We need the deep rear part of a desk robot's case. Millimetres; x, y from the face's centre, z back from its front; stay under z 60.

Front frame: 80 square outline at z 9, sides R800, corners R17.8; lip 1.25 inside, 2.4 high, 6.3 notch at the bottom; 5.4 posts at (±27, ±27) to z 28, for 2x8 screws.

Port board: face z 46.4; 2x6 screws at (±8.5, -7.5) and (±8.5, -21); USB shell 8.94x3.16 at y -21, to z 53.9; 7 mm key at y -7.5, its 11.4 flange stopping at z 50.

Speaker: 26 rim at y 14.5, z 51; ear screws (±18, 19.5), z 47.5.

Battery 42x30x8 on the floor, z 33. Touch board 40x26 under the roof, z 31; microphones x ±15, z 23.

Foot 44x32x1.5, z 29.5, sole y -40.3.

Loads: 150 N on top; 50 N inward on key and plug. Indoors; 5,000 a year.

A cup 45 mm deep in ABS, moulded with 2 mm walls and 1 degree of draft, ends at z 54, just past the USB socket's mouth. The rear edge is rounded at R9 outside and R7 inside, which keeps the wall even.

The posts end halfway down the case, so four wells reach in from the back. Each has a 5.2 mm bore, a 1.6 mm floor under the screw head and a short skirt that guides the post in. Ribs tie the wells to the corners.

Bosses on the rear wall carry port board and speaker. A collar 2 mm high lengthens the key's guide and stops its flange; a dish 0.6 mm deep leads the fingertip. Five slots let the sound out.

Battery and touch board need flat ground under a bowed wall, so each gets a flat seat with ribs beside and behind it. The foot's recess is cut level against the draft; it and the two 1.2 mm microphone ports need side slides.

The part in CadQuery (millimetres):

```python
"""Rear shell. A deep cup that closes on the frame's lip, and holds speaker, port board, cell and touch board."""

import math
import cadquery as cq

WIDTH, DEPTH, SEAM_Z = 80, 54, 9
BOW_R, BOW_ANGLE = 800, 1.2  # each side bows, and blends into the corner's arc
BLEND_R, BLEND_ANGLE = 45, 12
DRAFT = 1
PIN_DRAFT = 0.5
EDGE_DRAFT = 3
SEAM_CHAMFER, LEAD_IN = 0.12, 0.3
BACK_R = 9
WALL = 2
SKIN, LIP_H, LIP_PLAY = 1.1, 2.4, 0.15  # lip and groove
LUG_W = 6
BACK_Z = DEPTH - WALL
RIB, ROOT_R = 1.2, 0.5
PLAY = 0.15  # a side, round the towers
SHORT_SCREW = 6
PILOT_D, CLEAR_D, BOSS_D, TIP_ROOM = 1.6, 2.3, 4.4, 0.6
CASE_PITCH = 54
TOWER_D = 5.4
TOWER_Z = 28
WELL_D, WELL_BORE, WELL_FLOOR, WELL_SKIRT = 8, 5.2, 1.6, 1
CASE_SCREWS = [(i * CASE_PITCH / 2, j * CASE_PITCH / 2) for j in (1, -1) for i in (-1, 1)]
PORT_SCREW_X = 8.5
USB_L = 7.5
USB_Y = -21
USB_OPENING, USB_SUNK = (9.4, 3.6), 0.1
PORT_Z = DEPTH - USB_SUNK - USB_L
KEY_Y, KEY_D, KEY_PLAY = -7.5, 7, 0.15
DISH_D, DISH_DEPTH = 11, 0.6  # the cap lies flush with the back, in a dish for the fingertip
COLLAR_D = 10
COLLAR_H = 2
PORT_SCREWS = [(i * PORT_SCREW_X, y) for y in (KEY_Y, USB_Y) for i in (-1, 1)]  # a pair astride the key, a pair astride the socket
SPEAKER_Y = 14.5
SPEAKER_PLAY = 0.2
SPEAKER_D = 26
SPEAKER_RIM_H = 3.5
EAR_X = 18
EAR_Y = 5
EAR_T = 1.6
RING_FITTED = 1
RING_WALL_H = 2.5
SPEAKER_Z = BACK_Z - RING_FITTED - SPEAKER_RIM_H
SLOT_W, SLOT_PITCH, SLOT_LENGTHS = 2, 4, (9, 17, 19, 17, 9)
SPEAKER_SCREWS = [(i * EAR_X, SPEAKER_Y + EAR_Y) for i in (-1, 1)]
CELL_W = 42
CELL_L = 30
CELL_Z = 33
CELL_PLAY = 0.5
CELL_RIB_H = 2.5
CELL_SEAT_Y, TOUCH_SEAT_Y = -37.2, 37.4  # at the seam; both seats close in with the draft
TOUCH_W = 40
TOUCH_L = 26
TOUCH_Z = 31
TOUCH_PLAY = 0.25
MIC_X = 15
MIC_Y = -8
MIC_PORT_D = 1.2
MICS = [(-MIC_X, MIC_Y), (MIC_X, MIC_Y)]
FOOT_W, FOOT_L, FOOT_T, FOOT_R, FOOT_Z, FOOT_SEAT_Y, FOOT_PLAY = 44, 32, 1.5, 6, 29.5, -38.8, 0.2


def tan(degrees):
    return math.tan(math.radians(degrees))


def level(z, y=0):
    return cq.Workplane("XY", origin=(0, y, z))


def outline(inset, z):
    """The case's outline at depth z, inset all round: a bowed side, a blend and a corner arc, four times."""
    def ray(angle):
        return cq.Vector(math.cos(math.radians(angle)), math.sin(math.radians(angle)), 0)

    bow = cq.Vector(WIDTH / 2 - BOW_R, 0, 0)
    blend = bow + ray(BOW_ANGLE) * (BOW_R - BLEND_R)
    corner_r = BLEND_R - (blend.y - blend.x) / (ray(BLEND_ANGLE).x - ray(BLEND_ANGLE).y)
    corner = blend + ray(BLEND_ANGLE) * (BLEND_R - corner_r)
    arcs = [(bow, BOW_R, -BOW_ANGLE, BOW_ANGLE), (blend, BLEND_R, BOW_ANGLE, BLEND_ANGLE),
            (corner, corner_r, BLEND_ANGLE, 90 - BLEND_ANGLE), (cq.Vector(blend.y, blend.x, 0), BLEND_R, 90 - BLEND_ANGLE, 90 - BOW_ANGLE)]

    def point(centre, radius, angle, turn):
        at = ray(turn) * centre.x + ray(turn + 90) * centre.y + ray(turn + angle) * (radius - inset)
        return at.x, at.y

    sketch = level(z).moveTo(*point(bow, BOW_R, -BOW_ANGLE, 0))
    for turn in (0, 90, 180, 270):
        for centre, radius, start, end in arcs:
            sketch = sketch.threePointArc(point(centre, radius, (start + end) / 2, turn), point(centre, radius, end, turn))
    return sketch.close()


def peg(places, d, tip_z, root_z, draft=DRAFT):
    """Drafted round bosses, or cored holes: d across at tip_z, and wider toward root_z."""
    tip, root = d / 2, d / 2 + abs(root_z - tip_z) * tan(draft)
    cone = cq.Solid.makeCone(*((tip, root) if tip_z < root_z else (root, tip)), abs(root_z - tip_z))
    return level(min(tip_z, root_z)).pushPoints(places).eachpoint(lambda place: cone.moved(place), True)


def stand(body, places, d, tip_z):
    """Stands drafted bosses on the inside of the back, and fillets their feet."""
    root = d / 2 + (BACK_Z - tip_z) * tan(DRAFT)
    return (
        body.union(peg(places, d, tip_z, BACK_Z))
        .edges("%CIRCLE")
        .filter(lambda edge: abs(edge.Center().z - BACK_Z) < 0.01 and abs(edge.radius() - root) < 0.001)
        .fillet(ROOT_R)
    )


def pilot(body, places, mouth_z, floor_z):
    """Cored pilot holes for the screws, with their lead-in."""
    lead_z = mouth_z + math.copysign(1.5 * LEAD_IN, floor_z - mouth_z)
    return (
        body.cut(peg(places, PILOT_D, floor_z, mouth_z, PIN_DRAFT))
        .cut(peg(places, PILOT_D - LEAD_IN, lead_z, mouth_z, 45))
    )


def seat(y, z):
    """The flat seat inside the shell's floor or top, at depth z; its normal points inward."""
    side = math.copysign(1, y)
    return cq.Plane(origin=(0, y - side * (z - SEAM_Z) * tan(DRAFT), z), xDir=(1, 0, 0), normal=(0, -side, -tan(DRAFT)))


def microphone_port(at):
    """A short, straight hole through the top, over a microphone: it rings only far above speech."""
    mouth = seat(TOUCH_SEAT_Y, TOUCH_Z).toWorldCoords((*at, 0)) - cq.Vector(0, 1, 0)
    return cq.Solid.makeCone(MIC_PORT_D / 2, MIC_PORT_D / 2 + 2 * WALL * tan(DRAFT), 2 * WALL, mouth, cq.Vector(0, 1, 0))


nose_z = TOWER_Z - WELL_SKIRT
shell = outline(0, SEAM_Z).extrude(DEPTH - SEAM_Z, taper=DRAFT)
shell = shell.faces(">Z").edges().fillet(BACK_R)
shell = shell.faces("<Z").edges().chamfer(SEAM_CHAMFER)

room = outline(WALL, SEAM_Z).extrude(BACK_Z - SEAM_Z, taper=DRAFT)
room = room.faces(">Z").edges().fillet(BACK_R - WALL)
# screw wells, tied to the corners
room = room.cut(peg(CASE_SCREWS, WELL_D, nose_z, DEPTH, PIN_DRAFT))
room = (
    room.faces("%CONE")
    .filter(lambda face: math.hypot(abs(face.Center().x) - CASE_PITCH / 2, abs(face.Center().y) - CASE_PITCH / 2) < 1)
    .edges()
    .filter(lambda edge: edge.BoundingBox().zmin > DEPTH - BACK_R)
    .fillet(ROOT_R)
)
room = room.cut(
    level(BACK_Z)
    .polarArray(CASE_PITCH / math.sqrt(2) + WELL_BORE / 2, 45, 360, 4)
    .rect(8, RIB + 0.3, centered=(False, True))
    .extrude(TOWER_Z + WELL_FLOOR - BACK_Z, taper=PIN_DRAFT)
)
# flat seats for cell and touch board
for y, width, front in ((CELL_SEAT_Y, FOOT_W + 2, FOOT_Z - FOOT_L / 2 - 1), (TOUCH_SEAT_Y, TOUCH_W + 2, TOUCH_Z - TOUCH_L / 2 - 1)):
    room = room.cut(cq.Workplane(seat(y, (front + BACK_Z) / 2)).rect(width, BACK_Z - front).extrude(-WALL))
# ribs beside and behind them
for y, width, length, z, high, play in ((CELL_SEAT_Y, CELL_W, CELL_L, CELL_Z, CELL_RIB_H, CELL_PLAY),
                                        (TOUCH_SEAT_Y, TOUCH_W, TOUCH_L, TOUCH_Z, RIB, TOUCH_PLAY)):
    root = RIB + 2 * (BACK_Z - z + length / 3) * tan(PIN_DRAFT)
    for pitch, front in ((width + 2 * play + root, z - length / 3), (width / 2, z + length / 2 + play)):
        room = room.cut(
            level(BACK_Z, seat(y, BACK_Z).origin.y)
            .rarray(pitch, 1, 2, 1)
            .rect(RIB + 2 * (BACK_Z - front) * tan(PIN_DRAFT), 2 * high + 1)
            .extrude(front - BACK_Z, taper=PIN_DRAFT)
        )
shell = shell.cut(room)

# groove for the frame's lip
shell = shell.cut(outline(SKIN, SEAM_Z).extrude(LIP_H + 2 * LIP_PLAY, taper=DRAFT))
# lug across the groove, in front of the cell's seat
shell = shell.union(
    level(SEAM_Z + LEAD_IN, CELL_SEAT_Y - 0.1 - WALL / 2)
    .rect(LUG_W, WALL)
    .extrude(LIP_H + 1, taper=-DRAFT)
)
# each well: bore, screw hole, and a socket that the tower enters
shell = shell.cut(peg(CASE_SCREWS, WELL_BORE, TOWER_Z + WELL_FLOOR, DEPTH, PIN_DRAFT))
shell = shell.cut(peg(CASE_SCREWS, CLEAR_D, TOWER_Z + WELL_FLOOR, TOWER_Z))
shell = shell.cut(peg(CASE_SCREWS, TOWER_D + 2 * PLAY, TOWER_Z, nose_z, 2 * EDGE_DRAFT))
# speaker: locating ring, bosses and slots
ring_z = BACK_Z - RING_WALL_H
shell = stand(shell, [(0, SPEAKER_Y)], SPEAKER_D + 2 * (SPEAKER_PLAY + RIB), ring_z)
shell = shell.cut(peg([(0, SPEAKER_Y)], SPEAKER_D + 2 * SPEAKER_PLAY, BACK_Z, ring_z, EDGE_DRAFT))
shell = stand(shell, SPEAKER_SCREWS, BOSS_D, SPEAKER_Z)
shell = pilot(shell, SPEAKER_SCREWS, SPEAKER_Z, SPEAKER_Z - EAR_T + SHORT_SCREW + TIP_ROOM)
for k, length in enumerate(SLOT_LENGTHS):
    shell = shell.cut(
        level(DEPTH, SPEAKER_Y + (k - len(SLOT_LENGTHS) // 2) * SLOT_PITCH)
        .slot2D(length, SLOT_W)
        .extrude(-WALL, taper=EDGE_DRAFT)
    )
# port board: four bosses, the key's collar and dish, and the opening for USB Type-C
shell = stand(shell, PORT_SCREWS, BOSS_D, PORT_Z)
shell = pilot(shell, PORT_SCREWS, PORT_Z, BACK_Z + TIP_ROOM)
shell = stand(shell, [(0, KEY_Y)], COLLAR_D, BACK_Z - COLLAR_H)
shell = shell.cut(peg([(0, KEY_Y)], KEY_D + 2 * KEY_PLAY, DEPTH, BACK_Z - COLLAR_H))
shell = shell.cut(cq.Solid.makeCone(KEY_D / 2 + 2 * LEAD_IN, DISH_D / 2, DISH_DEPTH, cq.Vector(0, KEY_Y, DEPTH - DISH_DEPTH)))
shell = shell.cut(
    level(BACK_Z, USB_Y)
    .slot2D(*(size + 2 * WALL * tan(EDGE_DRAFT) for size in USB_OPENING))
    .extrude(WALL, taper=EDGE_DRAFT)
)
# ports for the microphones
for at in MICS:
    shell = shell.cut(microphone_port(at))
# level recess for the foot
foot = cq.Sketch().rect(FOOT_W + 2 * FOOT_PLAY, FOOT_L + 2 * FOOT_PLAY).vertices().fillet(FOOT_R + FOOT_PLAY)
shell = shell.cut(
    cq.Workplane("XZ", origin=(0, FOOT_SEAT_Y, FOOT_Z))
    .placeSketch(foot)
    .extrude(FOOT_T, taper=-EDGE_DRAFT)
)

result = shell
```
